- Back of a flat solar facet on a twelve-sided spinning drum. It holds a honeycomb core 22.4 mm thick, a 0.3 mm outer skin and a sheet of cells, together about 0.95 kg.
- Datum: the facet's middle line and its edge at the drum's waist. The facet is 650 mm long.
- Its back lies 830 mm from the spin axis, the cells' underside 853.5 mm. Neighbouring facets stand at 30 degrees, so the room is 444.8 mm wide at the back and 457.4 mm at the cells.
- Frame: M4 threads at ±190 mm across, 30 and 190 mm from the waist. Core, skin and cells have 11 mm holes there, through which the screws are driven. The rest overhangs.
- At the free end, M4 screws at ±200 mm and 630 mm tie it to its neighbours, through inserts in the core.
- A cable sleeve of 4.9 mm passes at (-120, 130).
- 12 g along the drum at launch; vacuum and sunlight.
- 18 a year.

The sandwich gives the stiffness, so the pan can be thin: 0.8 mm 5052-H32, which folds well. Pan and layers weigh about 1.6 kg. At 12 g that is 190 N, or 48 N on each of four screws, which 0.8 mm sheet bears easily.

I fold up only the two short edges, 23.5 mm high, to close the core's ends. The long sides stay open, because they must follow the corner between facets. The floor is 444 mm wide and the folded rims widen to 456.6 mm, which leaves 0.4 mm on each side of the corner's middle plane.

Neither the pan nor the skin has vents for the core's cells. In vacuum, air shut in there would press the two apart with 0.1 N/mm2, or 29 kN over the whole facet, and could lift a poor bond. I therefore ask the core's designer for perforated honeycomb, with pinholes in the walls of every cell, so that its air leaves by the open long sides.

The blank is cut by laser with all its holes, then bent twice, so it needs no tool of its own. Frame holes are 5 mm for M4 screws, so that each facet can be set to its neighbours before it is tightened. The holes at the free end are 4.5 mm, in line with the inserts.

The part in CadQuery (millimetres):

```python
"""Solar pan of a plain facet."""

import math
import cadquery as cq


def tan(angle):
    return math.tan(math.radians(angle))


CLEAR = {2.5: 2.9, 3: 3.4, 4: 4.5, 5: 5.5, 6: 6.6, 8: 9}
LOOSE = 5
FACET = 30
OUTER = 855
WALL = 830
TIER = 650
HALF_FACET = WALL * tan(FACET / 2)
UPRIGHT_SCREW = 190
SOLAR_T = 0.8
CELLS_T = 1.5
SOLAR_GAP = 0.4
SOLAR_DEPTH = OUTER - WALL - CELLS_T
PAN_HALF, RIM_HALF = HALF_FACET - SOLAR_GAP, (OUTER - CELLS_T) * tan(FACET / 2) - SOLAR_GAP
CLEAT_SCREW = 200
CLEAT_EDGE = 20
RIM_INSERTS = [(x, TIER - CLEAT_EDGE) for x in (-CLEAT_SCREW, CLEAT_SCREW)]
SOLAR_SCREWS = [(x, y) for x in (-UPRIGHT_SCREW, UPRIGHT_SCREW) for y in (30, 190)]  # from the edge at the waist
SOLAR_LEAD = (-120, 130)
LEAD_HOLE = 5


def channel(length, width, height, t):
    """Sheet with two edges folded up on a radius of one thickness."""
    inside = (
        cq.Workplane("XY")
        .box(length, width - 2 * t, height, centered=(True, True, False))
        .edges("|X and <Z")
        .fillet(t)
        .translate((0, 0, t))
    )
    return (
        cq.Workplane("XY")
        .box(length, width, height, centered=(True, True, False))
        .edges("|X and <Z")
        .fillet(2 * t)
        .cut(inside)
    )


def mitre():
    """The wedge that trims a layer to the facet's sides, which meet the next facet's on the corner's radius."""
    return (
        cq.Workplane("XZ")
        .polyline([(-PAN_HALF, 0), (PAN_HALF, 0), (PAN_HALF, 2 * SOLAR_T), (RIM_HALF, SOLAR_DEPTH), (-RIM_HALF, SOLAR_DEPTH), (-PAN_HALF, 2 * SOLAR_T)])
        .close()
        .extrude(TIER, both=True)
    )


pan = (
    channel(2 * RIM_HALF, TIER, SOLAR_DEPTH, SOLAR_T)
    .translate((0, TIER / 2, 0))
    .intersect(mitre())
    .copyWorkplane(cq.Workplane("XY", origin=(0, 0, SOLAR_T)))
    .pushPoints(SOLAR_SCREWS)
    .hole(LOOSE)
    .pushPoints([SOLAR_LEAD])
    .hole(LEAD_HOLE)
    .pushPoints(RIM_INSERTS)
    .hole(CLEAR[4])
)

result = pan
```
